Four mounts carry the liquid tank of a spraying drone on its two side rails. The tank's shoulder rests 24 mm above the rail's top. The rail is 27 mm wide, with two M4 threads 36 mm apart along it, 14.5 mm in from its outer face. From that thread line, the tank's side wall is 19.5 mm inboard and may lie 2.5 mm either way, as the tank is moulded without close tolerances. Wall and shoulder meet in a rounding of 3 mm radius. An M5 threaded insert sits in that wall, midway between the M4 threads and 10 mm above the rail, its head 1 mm proud. The full tank weighs about 50 kg and the craft can pull 2.5 g, so each mount takes 310 N downward. Spray mix reaches it. Yearly need: 1,600.

The mount must bear a soft plastic shoulder and also meet a wall whose place varies. I mill it from 6061 as a block 52 mm long, 31 mm wide and 24 mm high. With the pockets taken off, some 850 mm² is left to bear. Even if the shoulder covers only half of it, 310 N presses with less than 1 MPa.

The two foot slots let the block slide 2.5 mm each way across the rail, so it is pushed against the tank's insert before the M4 screws are tightened. With the tank on, its shoulder keeps a key from these screws, so at first they are only nipped. The M5 screws draw the blocks up to the tank and come out again, and the tank is lifted straight off to tighten the M4 screws. Their heads sit on an 8 mm foot, inside wider slots.

A pocket open to the outside leaves a 9.5 mm wall toward the tank. The M5 screw passes through it, and a driver reaches its head from outside the rail. The top inner edge is cut back by 2.5 mm, 2 mm deep, to clear the rounding where the tank's wall meets its shoulder.

The part in FreeCAD (millimetres):

```python
"""Tank mount."""

import FreeCAD as App
import Part
from FreeCAD import Vector

CLEAR = {3: 3.4, 4: 4.5, 5: 5.5, 6: 6.6, 8: 9}
RAIL_X = 165.5
MOUNT_L = 52
MOUNT_H = 24
MOUNT_FOOT = 8
MOUNT_SCREW = 18
MOUNT_SLIDE = 2.5                                   # each way: the mounts are set to the tank as it came out of its mould
BELLY_X = 146


def outline(points):
    """A face through (x, y)."""
    corners = [Vector(x, y, 0) for x, y in points]
    return Part.Face(Part.makePolygon(corners + corners[:1]))


def upright(shape, *xs):
    """The vertical edges at any of the given x."""
    return [e for e in shape.Edges
            if e.BoundBox.ZLength > MOUNT_H / 2 and any(abs(e.CenterOfMass.x - x) < 0.01 for x in xs)]


def slot(y, z, wide):
    r = wide / 2
    a, b = Vector(-MOUNT_SLIDE, y - r, z), Vector(MOUNT_SLIDE, y - r, z)
    c, d = Vector(MOUNT_SLIDE, y + r, z), Vector(-MOUNT_SLIDE, y + r, z)
    wire = Part.Wire([
        Part.LineSegment(a, b).toShape(),
        Part.Arc(b, Vector(MOUNT_SLIDE + r, y, z), c).toShape(),
        Part.LineSegment(c, d).toShape(),
        Part.Arc(d, Vector(-MOUNT_SLIDE - r, y, z), a).toShape(),
    ])
    return Part.Face(wire).extrude(Vector(0, 0, MOUNT_H))


mount = outline([(BELLY_X + 1 - RAIL_X, -MOUNT_L / 2), (12.5, -MOUNT_L / 2), (12.5, -10), (-9, -10), (-9, 10), (12.5, 10), (12.5, MOUNT_L / 2),
                 (BELLY_X + 1 - RAIL_X, MOUNT_L / 2)]).extrude(Vector(0, 0, MOUNT_H))
mount = mount.makeFillet(5, upright(mount, -9))
mount = mount.makeFillet(2, upright(mount, BELLY_X + 1 - RAIL_X, 12.5))

cuts = [Part.makeBox(BELLY_X + 3.5 - RAIL_X + 30, 2 * MOUNT_L, 2, Vector(-30, -MOUNT_L, MOUNT_H - 2))]      # clears the tank's blend
for z, wide in ((0, 5), (MOUNT_FOOT, 8.5)):
    for y in (-MOUNT_SCREW, MOUNT_SCREW):
        cuts.append(slot(y, z, wide))
cuts.append(Part.makeCylinder(CLEAR[5] / 2, 11.5, Vector(-8.5, 0, MOUNT_H / 2 - 2), Vector(-1, 0, 0)))

for tool in cuts:
    mount = mount.cut(tool)

result = mount.removeSplitter()
Part.show(result)
```
